The front shield bolts a 25 kg servo motor to its machine and carries the main shaft bearing. Measure from the flange face, rearward.

- Machine side: 155 mm square with 17.5 mm corner chamfers, spigot 130 j6 x 3.5 mm, four M10 bolts on a 165 mm circle at 45°, tightened from behind the flange.
- Bearing 80 mm across and 21 mm wide, front face at 11 mm, loaded with 1.8 kN. Its rear face must stand 0.15 mm proud. A 114 mm plate behind it is drawn up by four M5 screws from the front on a 98 mm circle, with 10 mm sealing washers under their heads.
- A 35 mm shaft with a 52 mm rotating seal, whose lip runs on a face at 4.5 mm. A retaining ring turns just ahead of the bearing.
- Motor housing from 60 mm on: same outline, spigot 149.93 x 6 mm with O-ring, four M8 threads on the same 165 mm circle, a 4 mm dowel at 315°, 91.5 mm from the axis. Its windings, 126 mm across, reach forward to 45 mm.
- M8 lifting eye on top, at 14 mm and 17 mm aside.
- Torque reaction 90 N m; coolant splash. 6,000 a year.

Two sets of screws share one circle and both need a tool between flange and housing. I open the four corners into pockets between an 11.5 mm flange and a 10 mm collar. M10 bolts are reached there, and the M8 heads sit on flat seats inside. A round groove in each pocket floor makes room for bolt and key.

This shape suits A380 die casting with four slides and a sliding pin for the eye's hole. The pocket end walls have 2° of draft, and the neck wall behind the pocket floors is about 3.5 mm. Inside the spigot the face is sunk to 4 mm and ribbed, which saves metal and gives the M5 screws a sheltered seat.

Cast faces that locate something carry 0.5 mm of stock. Turning from both sides cuts the spigot, seal face, bearing seat and the 150 mm recess for the housing. The bearing seat ends at 31.85 mm, so the bearing stands 0.15 mm proud. The eye's thread is blind, in a boss under the top wall.

CAD program (CadQuery, mm):

```python
"""Front shield.

z = 0 is the flange face and Z points to the machine, so rearward is negative. Y is up.
Angles start at X, which points right as seen from the machine, and run toward Y.
"""

from math import cos, radians, sin, sqrt, tan
import cadquery as cq

FRAME, CORNER = 155, 17.5
HALF = FRAME / 2
DIAGONAL = (FRAME - CORNER) / sqrt(2)  # axis to a corner chamfer
FRONT_L = 60
STOCK = 0.5  # on cast faces that are machined
CAST_FILLET = 1  # inside corners of die castings
LEAD = 0.5  # lead-in chamfers
TAP_DRILL = {2.5: 2.05, 3: 2.5, 4: 3.3, 5: 4.2, 6: 5, 8: 6.8, 12: 10.2}
CLEARANCE = {3: 3.4, 4: 4.5, 5: 5.5, 8: 9, 10: 11}
DRILL_POINT = 140
SPIGOT_D, SPIGOT_H, BOLT_CIRCLE = 130, 3.5, 165
FLANGE_T, COLLAR_T = 11.5, 10
NECK_FLATS = (50, 60)  # what the pockets leave of each flat, at the flange and at the collar
GROOVE_R, GROOVE_DEPTH, GROOVE_EDGE = 12, 4, 3  # room for the mounting bolt and its key
NECK_DRAFT, NECK_FILLET, NECK_WALL = 2, 3, 3.5
SCREW_SEAT_Z, SCREW_SEAT_W = -50.2, 14
FACE_FLOOR, FRONT_WEB, RIB = -4, 4.5, 3.5  # ribbed recess inside the spigot
FLANGE_CORE, COLLAR_CORE, FLANGE_SLOT, FLANGE_SLOT_R = 8, 7, (14, 4.4), 71.5  # pockets that thin flange and collar
SEAL_ROOM_D, SEAL_Z, SHAFT_HOLE_D = 56, -4.5, 36
REGISTER_D = 150
REGISTER_DEPTH = 6.5
DOWEL_R = 91.5
DOWEL_IN = 6
DOWEL_HOLE_D = 4.2
CORNER_CORE = [(34, 74, 1), (58, 74, 1.5), (61.5, 70.5, 1.5), (58, 67.5, 3), (52, 65, 4), (49, 60.5, 1.2), (34, 70, 1)]  # one of the eight pockets in the corners, at flange and collar
FRONT_BEARING, FRONT_BEARING_X = (35, 80, 21), -32  # 6307, fixed; z of its rear face
BEARING_PROUD = 0.15
SEAT_FLOOR = FRONT_BEARING_X + FRONT_BEARING[2]
HUB_END = FRONT_BEARING_X + BEARING_PROUD
CLIP_ROOM_D, CLIP_ROOM_Z = 62, -8.5
KEEPER_D = 114
KEEPER_CIRCLE = 98
KEEPER_BOSS_D = 11
FRONT_EYE = (-14, -17)
EYE_THREAD, EYE_HOLE, EYE_BOSS_W, EYE_BOSS_H = 15, 17.5, 14, 21


def polar(r, angle):
    return (r * cos(radians(angle)), r * sin(radians(angle)))


def square(w, h=None):
    """The corners of a centred rectangle."""
    return [(i * w / 2, j * (h or w) / 2) for i, j in ((1, 1), (-1, 1), (-1, -1), (1, -1))]


DIAGONALS = (45, 135, 225, 315)
CORNER_SCREWS = [polar(BOLT_CIRCLE / 2, a) for a in DIAGONALS]
KEEPER_SCREWS = [polar(KEEPER_CIRCLE / 2, a) for a in DIAGONALS]
FRONT_DOWEL = polar(DOWEL_R, 315)
CORNER_CORES = [[(i * p[k], j * p[1 - k], p[2]) for p in CORNER_CORE] for i, j in square(2) for k in (0, 1)]


def figure(points, plane="XY", z=0):
    """A polygon on a plane; a third number rounds that corner."""
    if sum(a[0] * b[1] - b[0] * a[1] for a, b in zip(points, points[1:] + points[:1])) < 0:
        points = points[::-1]
    face = cq.Face.makeFromWires(cq.Wire.makePolygon([cq.Vector(p[0], p[1], 0) for p in points], close=True))
    for x, y, radius in (p for p in points if len(p) == 3):
        corner = min(face.Vertices(), key=lambda v: (v.X - x) ** 2 + (v.Y - y) ** 2)
        face = face.fillet2D(radius, [corner])
    sketch = cq.Workplane(plane, origin=(0, 0, z))
    return sketch.newObject([face.outerWire().moved(sketch.plane.location)]).toPending()


def turned(points):
    """(radius, z) points, revolved about Z."""
    return figure(points, "XZ").revolve(360, (0, 0, 0), (0, 1, 0))


def closed(points, r=0):
    """Closes a turned contour onto the radius r."""
    return [(r, points[0][1]), *points, (r, points[-1][1])]


def at_corners(tool):
    """Four copies of a tool on +X, one on each diagonal."""
    return cq.Workplane().newObject([tool.rotate((0, 0, 0), (0, 0, 1), a).val() for a in DIAGONALS])


def outline_points():
    """The body's square with its four chamfers."""
    end = DIAGONAL * sqrt(2) - HALF
    return [(HALF, -end), (HALF, end), (end, HALF), (-end, HALF), (-HALF, end), (-HALF, -end), (-end, -HALF), (end, -HALF)]


def blind_hole(d, depth, thread=0):
    """A drilled hole down from z = 0; if tapped, at its major diameter for that length."""
    r = (TAP_DRILL[d] if thread else d) / 2
    mouth = [(d / 2, 0), (d / 2, -thread), (r, -thread)] if thread else [(r, 0)]
    return turned([(0, 0), *mouth, (r, -depth), (0, -depth - r / tan(radians(DRILL_POINT / 2)))])


def from_top(tool, x, y):
    """Puts a tool on the top, facing up: x runs along the part's Z and y along its X."""
    return tool.rotate((0, 0, 0), (1, 0, 0), -90).translate((y, HALF, x))


def top_boss(y, width, height, z, length):
    """A block under the top wall that keeps a tapped hole blind, drawn rearward from z."""
    top, foot, r = HALF - 2, HALF - height, round(width / 3)
    left, right = y - width / 2, y + width / 2
    return figure([(left, top), (left, foot, r), (right, foot, r), (right, top)], z=z).extrude(-length, taper=1)


def neck_floor(z):
    """From the axis to a pocket's floor, along the diagonal."""
    front, rear = ((HALF + flat / 2) / sqrt(2) for flat in NECK_FLATS)
    return front + (rear - front) * (-FLANGE_T - z) / (FRONT_L - COLLAR_T - FLANGE_T)


def neck_prism(grow=0):
    """All that lies outside the floor and groove of the pocket on +X."""
    floor = neck_floor(-FRONT_L) - grow
    edge = sqrt((GROOVE_R + grow) ** 2 - (GROOVE_R - GROOVE_DEPTH + grow) ** 2)
    section = (
        cq.Workplane(origin=(0, 0, -FRONT_L))
        .moveTo(floor + 50, 55)
        .lineTo(floor, 55)
        .lineTo(floor, edge)
        .threePointArc((floor - GROOVE_DEPTH, 0), (floor, -edge))
        .lineTo(floor, -55)
        .lineTo(floor + 50, -55)
        .close()
    )
    face = cq.Face.makeFromWires(section.val())
    face = face.fillet2D(GROOVE_EDGE, [v for v in face.Vertices() if 1 < abs(v.Y) < 30])
    way = cq.Vector(neck_floor(0) - neck_floor(-FRONT_L), 0, FRONT_L)
    return cq.Workplane(obj=cq.Solid.extrudeLinear(face, way))


def neck_pocket():
    """A corner pocket on +X: drafted end walls, rounded into the floor, and a flat seat for the shield screw."""
    inner, outer = DIAGONAL - 35, DIAGONAL + 10
    lean = [(DIAGONAL - r) * tan(radians(NECK_DRAFT)) for r in (inner, outer)]
    rear = COLLAR_T - FRONT_L
    walls = [(inner, rear + lean[0]), (outer, rear + lean[1]), (outer, -FLANGE_T - lean[1]), (inner, -FLANGE_T - lean[0])]
    seat = (
        cq.Workplane()
        .box(3 * SCREW_SEAT_W, 3 * SCREW_SEAT_W, 3, centered=(True, True, False))
        .edges("|Z")
        .fillet(SCREW_SEAT_W / 2)
        .rotate((0, 0, 0), (0, 0, 1), 45)
        .translate((BOLT_CIRCLE / 2 + SCREW_SEAT_W * sqrt(2), 0, SCREW_SEAT_Z))
    )
    return (
        figure(walls, "XZ")
        .extrude(50, both=True)
        .intersect(neck_prism())
        .edges()
        .filter(lambda e: e.BoundingBox().zlen < 1 and e.BoundingBox().xmax < 80)
        .fillet(NECK_FILLET)
        .union(seat)
    )


def front_shield_skin():
    return (
        cq.Workplane(origin=(0, 0, -FRONT_L - STOCK))
        .polyline(outline_points())
        .close()
        .extrude(FRONT_L + 2 * STOCK)
        .cut(at_corners(neck_pocket()))
    )


def core_pin(d, depth):
    """A tapered pin of the die, from z = 0."""
    return turned(closed([(d / 2, 0), (d / 2 - 0.04 * abs(depth), depth, 0.8)]))


def corner_cores(z, depth, hole):
    """Pockets that thin the corners, and leads for their holes, from the plane z."""
    cores = []
    for core in CORNER_CORES:
        mouth = figure(core, z=z).val()
        floor = mouth.offset2D(-0.07 * abs(depth))[0].translate(cq.Vector(0, 0, depth))
        cores.append(cq.Solid.makeLoft([mouth, floor], True))
    screws = at_corners(core_pin(hole - 2 * STOCK, 1.2 * depth).translate((BOLT_CIRCLE / 2, 0, z)))
    dowels = at_corners(core_pin(DOWEL_HOLE_D - 2 * STOCK, 0.8 * depth).translate((DOWEL_R, 0, z)))
    return cq.Workplane().newObject([*cores, *screws.vals(), *dowels.vals()])


def front_shield_casting():
    """Die casting, fed through a skin across the shaft hole."""
    web, hub, seat = FACE_FLOOR - FRONT_WEB, HUB_END - STOCK, FRONT_BEARING[1] / 2 - STOCK
    mouth, ledge = REGISTER_D / 2 - STOCK, REGISTER_DEPTH - STOCK - FRONT_L
    nose, rim, well = SPIGOT_H + STOCK, SPIGOT_D / 2 + STOCK, SEAL_ROOM_D / 2 - STOCK

    boss_r, boss_x = KEEPER_BOSS_D / 2 + 0.6, KEEPER_CIRCLE / 2
    keeper_boss = (
        cq.Workplane(origin=(0, 0, FACE_FLOOR))
        .moveTo(boss_x - 7, -boss_r)
        .lineTo(boss_x, -boss_r)
        .threePointArc((boss_x + boss_r, 0), (boss_x, boss_r))
        .lineTo(boss_x - 7, boss_r)
        .close()
        .extrude(hub - FACE_FLOOR, taper=1.5)
    )
    room_ribs = (
        cq.Workplane()
        .polarArray(59.5, 0, 360, 4)
        .rect(35, RIB + 1)
        .polarArray(58, 45, 360, 4)
        .rect(22, RIB + 1)
        .extrude(-24, taper=2)
    )
    room = (
        turned([
            (0, CLIP_ROOM_Z - STOCK), (CLIP_ROOM_D / 2 - 0.8, CLIP_ROOM_Z - STOCK, 0.5), (CLIP_ROOM_D / 2 - STOCK, SEAT_FLOOR - STOCK), (seat - 0.5, SEAT_FLOOR - STOCK, 0.5),
            (seat + 0.2, hub), (seat + 4.8, hub), (seat + 5.7, web, 1.5), (59, web, 3), (64, web + 4.5, 3), (mouth - 1.4, web + 4.5, 1.5),
            (mouth - 0.3, ledge), (0, ledge)])
        .cut(at_corners(neck_prism(NECK_WALL)))
        .cut(at_corners(keeper_boss))
        .cut(room_ribs)
        .cut(top_boss(FRONT_EYE[1], EYE_BOSS_W, EYE_BOSS_H, 0, EYE_BOSS_W / 2 - FRONT_EYE[0]))
    )

    recess_ribs = (
        cq.Workplane(origin=(0, 0, FACE_FLOOR))
        .polarArray(46.5, 22.5, 360, 8)
        .rect(33, RIB)
        .extrude(SPIGOT_H - 1 - FACE_FLOOR, taper=4)
    )
    recess = (
        turned([(well + 4.5, nose), (well + 5.1, FACE_FLOOR), (rim - 5.1, FACE_FLOOR), (rim - 4.5, nose)])
        .cut(recess_ribs)
        .edges()
        .filter(lambda e: e.BoundingBox().zmin < 0 and e.BoundingBox().zmax < SPIGOT_H)
        .fillet(CAST_FILLET)
    )

    flange_slots = (
        cq.Workplane(origin=(0, 0, STOCK))
        .polarArray(FLANGE_SLOT_R, 45, 360, 4)
        .slot2D(*FLANGE_SLOT, 90)
        .pushPoints([(FRONT_EYE[1], FLANGE_SLOT_R - 2.5)])
        .slot2D(EYE_BOSS_W - 4, 6)
        .extrude(-FLANGE_CORE, taper=4)
    )
    casting = (
        front_shield_skin()
        .union(turned(closed([(rim + 0.2, STOCK), (rim, nose)])))
        .cut(turned(closed([(well, nose), (well - 0.5, SEAL_Z + STOCK)])))
        .cut(turned(closed([(mouth - 0.3, ledge), (mouth + 0.2, -FRONT_L - STOCK)])))
        .cut(room)
        .cut(recess)
        .cut(corner_cores(STOCK, -FLANGE_CORE, CLEARANCE[10]))
        .cut(corner_cores(-FRONT_L - STOCK, COLLAR_CORE, CLEARANCE[8]))
        .cut(flange_slots)
    )
    for z, depth in ((FACE_FLOOR, -13), (hub, 12)):
        casting = casting.cut(at_corners(core_pin(CLEARANCE[5] - 2 * STOCK, depth).translate((KEEPER_CIRCLE / 2, 0, z))))
    return casting.cut(from_top(core_pin(TAP_DRILL[8] - 2 * STOCK, 1 - EYE_HOLE), *FRONT_EYE))


FLANGE_CUT = [(SPIGOT_D / 2 - LEAD, SPIGOT_H), (SPIGOT_D / 2, SPIGOT_H - LEAD), (SPIGOT_D / 2, 0)]
SEAL_CUT = [(SEAL_ROOM_D / 2 + LEAD, SPIGOT_H), (SEAL_ROOM_D / 2, SPIGOT_H - LEAD), (SEAL_ROOM_D / 2, SEAL_Z), (SHAFT_HOLE_D / 2, SEAL_Z)]
FRONT_SEAT_CUT = [(FRONT_BEARING[1] / 2 + LEAD, HUB_END), (FRONT_BEARING[1] / 2, HUB_END + LEAD), (FRONT_BEARING[1] / 2, SEAT_FLOOR),
                  (CLIP_ROOM_D / 2, SEAT_FLOOR), (CLIP_ROOM_D / 2, CLIP_ROOM_Z), (SHAFT_HOLE_D / 2, CLIP_ROOM_Z)]
HUB_FACE_R = KEEPER_D / 2


def register_cut(z, way):
    """The recess that takes a spigot of the housing, from the face z inward; its mouth leads the O-ring in."""
    r = REGISTER_D / 2
    return [(r + LEAD, z), (r, z + way * 2 * LEAD), (r, z + way * REGISTER_DEPTH)]


rear_face = cq.Workplane(origin=(0, 0, -FRONT_L))
shield = (
    front_shield_casting()
    .cut(turned([(0, 6), (0, SPIGOT_H), *FLANGE_CUT, (FRAME, 0), (FRAME, 6)]))
    .cut(turned(closed(SEAL_CUT + FRONT_SEAT_CUT[::-1] + [(HUB_FACE_R, HUB_END), (HUB_FACE_R, HUB_END - 2)])))
    .cut(rear_face.rect(2 * FRAME, 2 * FRAME).extrude(-5))
    .cut(turned(closed(register_cut(-FRONT_L, 1))))
    .cut(cq.Workplane().pushPoints(CORNER_SCREWS).circle(CLEARANCE[10] / 2).extrude(-FLANGE_T - 2))
    .cut(cq.Workplane(origin=(0, 0, -FRONT_L)).pushPoints(CORNER_SCREWS).circle(CLEARANCE[8] / 2).extrude(COLLAR_T + 2))
    .cut(cq.Workplane().pushPoints(KEEPER_SCREWS).circle(CLEARANCE[5] / 2).extrude(FRONT_BEARING_X))
    .cut(blind_hole(DOWEL_HOLE_D, DOWEL_IN).rotate((0, 0, 0), (1, 0, 0), 180).translate((*FRONT_DOWEL, -FRONT_L)))
    .cut(from_top(blind_hole(8, EYE_HOLE, EYE_THREAD), *FRONT_EYE))
)

result = shield
```
